- Job: hold three small circuit boards off the surfaces below them, without screws.
- Below: either a flat wooden deck or the top of a battery block, which is flat for only 9 mm between its rounded edges.
- Above: the boards' solder sides, where pin ends stand out 1.4 mm.
- Narrowest place on a board: a strip 8.6 mm wide between the pins and the edge, 83 mm long.
- Heaviest board: 27 g, on two pads.
- Surroundings: dry, 5 to 35 °C, with light shaking as the rover drives.
- Ten per rover, so 400 a year. The pads on the battery are thrown away when it is changed.

Double-sided foam tape is spacer and fastener in one, and it takes up small unevenness. At 3 mm thick it leaves 1.6 mm under the pin ends.

The width comes from the two tight places: 7 mm sits on the 9 mm flat of a battery block and also fits the 8.6 mm strip beside the pins. One size therefore serves all three boards. The length is 20 mm, giving about 140 mm² a pad. Two pads carry 0.27 N, roughly 1 kPa, so adhesion isn't critical.

The pads are laser-cut from the tape with 1 mm corner radii. A few hundred a year don't pay for a cutting die.

The model, in build123d:

```python
"""Foam pad."""

from build123d import *

PAD_L, PAD_W, PAD_T, PAD_R = 20, 7, 3, 1  # double-sided foam tape

with BuildPart() as pad:
    with BuildSketch():
        RectangleRounded(PAD_L, PAD_W, PAD_R)
    extrude(amount=PAD_T)

result = pad.part
```
